- Job: takes torque from a gearmotor to a belt pulley in a robot arm's shoulder, and keeps the belt's pull off the motor's shaft.
- Datum: the motor's face, positive outward.
- Motor shaft: 10 in diameter, 16 long, with a 3 × 3 × 14 key standing 1.2 proud.
- Two 6903 bearings (17 × 30 × 7) in a housing, at 1.8 to 8.8 and at 20.8 to 27.8.
- Toothed pulley: 12 bore with a keyway for a 4 mm key, from 41 to 71.
- Load when the arm's clutch slips: 9 N m of torque, and 628 N of belt pull at 56.
- Speed: 11 rpm, both ways.
- The motor must slide out without disturbing the bearings.
- Chlorine mist in the air.
- 5 a year.

The shaft is hollow at one end and solid at the other. It is turned from stainless 316, 70 mm long, and ground on its fits. 303 is wrong for chlorine mist: the sulphur that makes it easy to turn also lets it pit, at the keyseat and under the pulley first. 316 resists pitting better and is about as strong. It is slower to turn, which matters little at 5 a year.

The motor's shaft slides into a 10 mm socket with a keyway, so it passes on torque and no belt pull. The key presses with 9 / 0.005 = 1,800 N on 11 × 1.2 mm, or 136 MPa. The keyway is slotted, and the tool needs somewhere to run out, so a 5 mm cross hole opens at its inner end.

Both journals are 17.006 mm, a light press in the bearings. A 20 mm shoulder between them keeps the rings apart.

Outside the housing the shaft steps to 16 mm, which gives the pulley a face to sit against, then to 11.98. The keyseat starts at 43.5, where the belt bends the shaft with 628 × 12.5 = 7.9 N m. With the seat cut away, that is about 60 MPa.

CAD program (FreeCAD, mm):

```python
"""Pulley shaft, of stainless 316: 303 would pit in chlorine mist."""

import FreeCAD as App
import Part
from FreeCAD import Vector

UP = Vector(0, 0, 1)
RIGHT = Vector(0, 1, 0)
SLIP = 0.02  # comes off a shaft that slides into a bearing or a reamed hub
LEAD_IN = 0.4
BEARING_FIT = 0.006  # k5: goes onto a journal in a ball bearing
AXLE_D = 12
WORM_SHAFT = 10
CHEEK_Y = 42
PULLEY_Y = 55
PULLEY_W = 30
BLOCK_T = 28
BLOCK_LIP = 1.8
PULLEY_BEARING = (17, 30, 7)
PULLEY_BEARING_Z = (BLOCK_LIP, BLOCK_T - PULLEY_BEARING[2] - 0.2)
SMALL_PULLEY_Z, WORM_STUB, SOCKET_KEYWAY = BLOCK_T + PULLEY_Y - CHEEK_Y, 16, 6.4  # from the motor's face; DIN 6885
KEYWAY_RELIEF = (5, 17.5)
KEY, MOTOR_KEY = (4, 25, 2.5), (3, 14, 1.8)  # DIN 6885 A: width, length, depth in the shaft


def drill(part, d, depth, point, along=UP):
    return part.cut(Part.makeCylinder(d / 2, depth, point, along))


def seat(part, d, depth, point, along=UP):
    """A bore that fits, with a lead-in at its mouth."""
    part = drill(part, d, depth, point, along)
    return part.cut(Part.makeCone(d / 2 + LEAD_IN, d / 2, LEAD_IN, point, along))


def turned(outline):
    """Revolves (radius, z) corners about z."""
    points = [Vector(r, 0, z) for r, z in outline]
    face = Part.Face(Part.makePolygon(points + points[:1]))
    return face.revolve(Vector(0, 0, 0), UP, 360)


def stepped(steps, start, edge=0.5):
    """The half outline of a turned piece from (diameter, end) steps, both ends chamfered."""
    corners, z = [(0, start), (steps[0][0] / 2 - edge, start)], start + edge
    for d, end in steps:
        corners, z = corners + [(d / 2, z), (d / 2, end)], end
    return corners[:-1] + [(d / 2, z - edge), (d / 2 - edge, z), (0, z)]


def keyseat(part, size, d, z):
    width, length, depth = size
    r, y = width / 2, d / 2 - depth
    low, high = z - length / 2 + r, z + length / 2 - r
    slot = Part.Wire([
        Part.LineSegment(Vector(r, y, low), Vector(r, y, high)).toShape(),
        Part.Arc(Vector(r, y, high), Vector(0, y, high + r), Vector(-r, y, high)).toShape(),
        Part.LineSegment(Vector(-r, y, high), Vector(-r, y, low)).toShape(),
        Part.Arc(Vector(-r, y, low), Vector(0, y, low - r), Vector(r, y, low)).toShape(),
    ])
    return part.cut(Part.Face(slot).extrude(Vector(0, depth, 0)))


JOURNAL = PULLEY_BEARING[0] + BEARING_FIT
PULLEY_SHAFT_STEPS = [(JOURNAL, PULLEY_BEARING_Z[0] + PULLEY_BEARING[2]), (20, PULLEY_BEARING_Z[1]), (JOURNAL, BLOCK_T + 1), (16, SMALL_PULLEY_Z), (AXLE_D - SLIP, SMALL_PULLEY_Z + PULLEY_W)]


def make_pulley_shaft():
    """The motor's shaft slides into its keyed socket, and gives it torque only."""
    part = turned(stepped(PULLEY_SHAFT_STEPS, 1))
    part = seat(part, WORM_SHAFT, WORM_STUB + 4, Vector(0, 0, 1))
    part = drill(part, WORM_SHAFT - 0.2, WORM_STUB + 5, Vector(0, 0, 1))
    part = part.cut(Part.makeBox(MOTOR_KEY[0], SOCKET_KEYWAY, WORM_STUB, Vector(-MOTOR_KEY[0] / 2, 0, 0)))
    part = drill(part, KEYWAY_RELIEF[0], WORM_SHAFT + 1, Vector(0, 0, KEYWAY_RELIEF[1]), RIGHT)  # the slotting tool runs out into it
    return keyseat(part, KEY, AXLE_D, SMALL_PULLEY_Z + PULLEY_W / 2)


result = make_pulley_shaft()
Part.show(result)
```
